- Clamps the main bearing of a robot's forearm axis in its gearbox and carries the oil seal in front of it.
- Depths count from the gearbox's front face, on the bearing's axis.
- Gearbox, of aluminium: a 152 H7 recess, 13.3 mm deep, with twelve M5 threads in its floor on a 136 circle, the first at 15°.
- Bearing: outer ring 120 across, its front face at 13.0. An O-ring lies round its edge, in a groove 125 across.
- Seal: 90 × 110 × 8, flush with the front face.
- A 90 mm shaft turns inside.
- The forearm turns with the shaft, its end 1 mm ahead of the gearbox's front face.
- Load: the bearing is tipped by 260 N m at rest.
- Splashes and dust in front, oil behind.
- 300 a year are needed.

The cap has to press on the bearing's ring, not on the gearbox. It is 13 mm thick in a recess of 13.3, so its back meets the ring first and a 0.3 mm gap stays under the screws. The same back face closes the O-ring's groove.

All its working faces are round and share one axis, so it is turned from hollow bar and then drilled. 6061 is light and expands with an aluminium gearbox.

The rim fits the 152 mm recess with 0.03 mm of play, which centres the seal on the shaft. The seal's seat is 110 mm across and 8 mm deep. Behind it a 5 mm lip closes in to 104 mm, stops the seal and bears on the ring.

Tipping pulls on one side of the ring, so the screws there take the most: 4 × 260 / (12 × 0.12) = 720 N on the worst of the twelve. The M5 screws are tightened to 5 kN each, seven times that. Their heads are sunk 6 mm, so that nothing stands proud beside the turning forearm.

The part in CadQuery (millimetres):

```python
"""Bearing cap of the forearm's axis, J4. z = 0 is its back, 13 mm deep in the gearbox; z rises to the gearbox's front face."""

import cadquery as cq

PILOT_PLAY = 0.015  # off the radius of a spigot, g6 in H7
CLEAR = {3: 3.4, 4: 4.5, 5: 5.5, 6: 6.6, 8: 9, 10: 11, 12: 13.5, 16: 18}
J4_CAP_D = 152
J4_CAP_T = 13
J4_CAP_CIRCLE = 136
SEAL_90 = (90, 110, 8)

cap = (
    cq.Workplane("XY")
    .circle(J4_CAP_D / 2 - PILOT_PLAY)
    .circle(52)
    .extrude(J4_CAP_T)
    .faces(">Z")
    .workplane(origin=(0, 0, 0))
    .circle(SEAL_90[1] / 2)
    .cutBlind(-SEAL_90[2])
    .faces("<Z or >Z")
    .edges()
    .chamfer(0.5)
)

cap = (
    cap.faces(">Z")
    .workplane(origin=(0, 0, 0))
    .polarArray(J4_CAP_CIRCLE / 2, 15, 360, 12)
    .cboreHole(CLEAR[5], 9.5, 6)
)

result = cap
```
